- One-way valve flap on the outlet ports of a rotary vane vacuum pump. Gas lifts it; it must shut by itself.
- Seat: flat cast iron, with a 10 mm port centred 22 mm from an M5 screw.
- Well round the seat: 19 mm wide, reaching 37 mm from the screw on the port's side and 11 mm on the other, corners of 5.5 mm radius.
- A steel washer, 12 mm outside and 1.6 mm thick, lies under the screw and takes its force.
- A steel clamp on the washer covers the flap from 8 mm behind the screw to 9 mm in front, then slopes up at 15° as a stop.
- Up to 48 openings a second, for weeks.
- Shut, it bears up to 1.4 bar over the port.
- It lies under hot mineral oil, up to 65 °C, with water vapour in the gas.
- Three per pump, so 9,000 a year.

A strip of rubber is hinge, spring and seal at once, so nothing slides or needs a pin. Fluoroelastomer bears the hot mineral oil. The flap is die cut from 2 mm sheet, because its shape is flat.

Under the clamp the washer sets the rubber to 1.6 mm, a squeeze of 20%. The screw can then be tightened fully on metal without crushing the flap. The washer's 12 mm hole leaves 3 mm of rubber on each side, enough for a steel-rule die.

The flap is 18 mm wide and reaches 32 mm from the screw. That covers the port with 4 mm to spare at the sides and 5 mm at the tip, and leaves 23 mm free to bend. It has 0.5 mm of play to each side wall of the well, which also keeps it from turning off the port.

Shut against 1.4 bar, it carries 0.14 × 78.5 = 11 N, or 11 / (π × 10 × 2) = 0.18 MPa in shear round the port's edge.

CAD program (OpenSCAD, mm):

```openscad
// Flap. A washer in its hole takes the screw's force and sets the squeeze.

$fn = 96;

CENTRE = [[0, 0]];
WELL_R = 5.5;
FLAP_W = 18;
FLAP_T = 2;
FLAP_REACH = 32;
FLAP_TAIL = 10;
SPACER_D = 12;
eps = 0.01;


module panel(x0, x1, y0, y1, r) {
    hull()
        for (x = [x0 + r, x1 - r], y = [y0 + r, y1 - r])
            translate([x, y]) circle(r);
}


module holes(points, d, depth) {
    for (p = points)
        translate([p[0], p[1], -eps]) cylinder(d = d, h = depth + 2 * eps);
}


module flap_outline() {
    panel(-FLAP_REACH, FLAP_TAIL, -FLAP_W / 2, FLAP_W / 2, WELL_R);
}


module flap() {
    difference() {
        linear_extrude(FLAP_T) flap_outline();
        holes(CENTRE, SPACER_D, FLAP_T);
    }
}


flap();
```
